Design the piece that leads a flat three-wire cable, 3.6 × 1.2 mm, out of a servo's metal case. It must seal the opening, keep the cable off the edges and stay in place when someone tugs the lead.

Datum: the cable's axis where it crosses the outer face of the wall. The opening is 6.0 mm wide and 2.8 mm high, centred on the axis, in a wall 1.6 mm thick at the middle. The wall's inner face is curved: it is 1.74 mm thick 1.8 mm to either side of the axis, and 2.45 mm at the opening's sides. It is a notch that is open at the bottom until the lid closes it with a rim 0.8 mm thick, so the piece can be slid in from below. Behind the wall there is free room above the opening. Outside, keep within 7 mm of the wall. Vibration, oily exhaust, up to about 80 °C. Yearly need: 7,000.

The lid closes the notch last, and that can do the sealing. The waist is 6.3 × 3.1 mm, 0.15 mm larger on each side than the opening. Closing the case squeezes it, which seals the joint and grips the cable in its 3.6 × 1.2 mm slot.

A flange of 6.8 × 3.8 × 1.4 mm covers the edges outside. Inside, a hook 3.6 mm wide reaches 0.8 mm above the opening's roof, 0.15 mm behind the wall at mid-width, and catches when the lead is pulled. At its ends the curved wall comes within 0.01 mm of it, so the hook can be no wider. A tapered nose, 3.8 mm long, supports the cable where it would otherwise bend sharply at the case.

NBR resists the oil and is soft enough for the hook to strip out of the mould, so the tool opens along the cable without slides.

The part in CadQuery (millimetres):

```python
"""Grommet. Origin on the lead's axis, in the face that lies on the case; the nose points to -x."""

import cadquery as cq

CASE_L = 40
CASE_W = 20
COVER_H = 4.2
SCREW_HEAD_H = 1.6
BAY_END = 18.4
RELIEF_H = 1.2
Z_COVER = SCREW_HEAD_H - RELIEF_H
WIRE_D, WIRE_Z = 1.2, 6
FLANGE_W, FLANGE_H, FLANGE_T, FLANGE_R, FLANGE_EDGE = 6.8, 3.8, 1.4, 0.6, 0.25
NOSE_ROOT, NOSE_TIP, NOSE_L = (6.2, 3.3, 0.4), (5.2, 2.8, 0.9), 3.8  # width, height, corner radius
NOTCH_W, HOOK_W, HOOK_T, HOOK_H, HOOK_PLAY = 6, 3.6, 0.8, 0.8, 0.15
WAIST_H = 2 * (WIRE_Z - Z_COVER - COVER_H)  # the grommet's waist lies on the cover's rim
WAIST_SQUEEZE = 0.15  # a side: the closed case squeezes the waist, which seals and grips the lead

wall = CASE_L / 2 - BAY_END + HOOK_PLAY

flange = (
    cq.Workplane("YZ")
    .rect(FLANGE_W, FLANGE_H)
    .extrude(-FLANGE_T)
    .edges("|X")
    .fillet(FLANGE_R)
    .faces("<X")
    .edges()
    .fillet(FLANGE_EDGE)
)

nose_root = cq.Sketch().rect(*NOSE_ROOT[:2]).vertices().fillet(NOSE_ROOT[2]).reset()
nose_tip = cq.Sketch().rect(*NOSE_TIP[:2]).vertices().fillet(NOSE_TIP[2]).reset()
nose = (
    cq.Workplane("YZ", origin=(-FLANGE_T, 0, 0))
    .placeSketch(nose_root, nose_tip.moved(cq.Location(cq.Vector(0, 0, -NOSE_L))))
    .loft()
)

# waist in the notch, and a hook behind the wall
waist = cq.Workplane("XY").box(
    wall + HOOK_T, NOTCH_W + 2 * WAIST_SQUEEZE, WAIST_H + 2 * WAIST_SQUEEZE, centered=(False, True, True)
)
hook = cq.Workplane("XY", origin=(wall, 0, WAIST_H / 2)).box(
    HOOK_T, HOOK_W, HOOK_H, centered=(False, True, False)
)

lead = cq.Workplane("YZ").slot2D(3 * WIRE_D, WIRE_D).extrude(CASE_W, both=True)

result = flange.union(nose).union(waist).union(hook).cut(lead)
```
